- Gives a small driven toy grip on hard floors. One on each of its two wheels, 80,000 a year in all.
- Hub: rim 37 mm in diameter and 8 mm wide, with a bead 37.8 mm across and 1.6 mm wide in its middle.
- The axle stands 23.5 mm above the floor.
- A building block lies flat against the hub's outer face and reaches out past the tyre. A fixed plate stands 1.6 mm from the hub's inner face.
- Carries up to 2.5 N. The motor can pull with 3 N at the tread.
- Must stay on when a child drags the toy sideways, and must not mark floors.

A soft moulded ring does this without glue. TPE grips smooth floors, and it is elastic enough to be stripped off the core that forms its groove.

The relaxed bore is 36.1 mm. On the 37 mm rim it is stretched by 2.5%, which holds it against slipping round. A groove in the middle takes the hub's bead and stops it from sliding off sideways.

The outside is 47 mm, from the axle height. The width equals the hub's 8 mm, because the block outside leaves no room for more. The tread's edges are bevelled by about 0.8 mm.

Sixty ribs, 0.5 mm deep, give the tread edges to bite with. The mould parts in the middle of the tread, so both halves of the rib pattern release straight.

CAD program (build123d, mm):

```python
"""Tyre."""

import math
from build123d import *

TYRE_D, TYRE_W, TYRE_RIBS, TYRE_RIB_DEPTH = 47, 8, 60, 0.5
TYRE_BORE = 36.1  # stretched 2.5% over the hub
HUB_BEAD = 0.4
HUB_BEAD_W = 1.6


def polar(length, angle):
    return length * math.cos(math.radians(angle)), length * math.sin(math.radians(angle))


half, groove = TYRE_W / 2, 360 / TYRE_RIBS
with BuildPart() as part:
    with BuildSketch():
        Polygon(*[polar(TYRE_D / 2 - depth, (k + at) * groove) for k in range(TYRE_RIBS)
                  for at, depth in ((0, 0), (0.55, 0), (0.68, TYRE_RIB_DEPTH), (0.87, TYRE_RIB_DEPTH))], align=None)
    extrude(amount=half)
    with BuildSketch(Plane.XZ):
        Polygon((TYRE_BORE / 2 + HUB_BEAD, 0), (TYRE_D / 2 + 0.1, 0), (TYRE_D / 2 + 0.1, half - 0.9), (TYRE_D / 2 - 0.8, half),
                (TYRE_BORE / 2, half), (TYRE_BORE / 2 + 0.07, HUB_BEAD_W / 2 + 0.3), (TYRE_BORE / 2 + HUB_BEAD, HUB_BEAD_W / 2), align=None)
    revolve(axis=Axis.Z, mode=Mode.INTERSECT)
    mirror(about=Plane.XY)

result = part.part
```
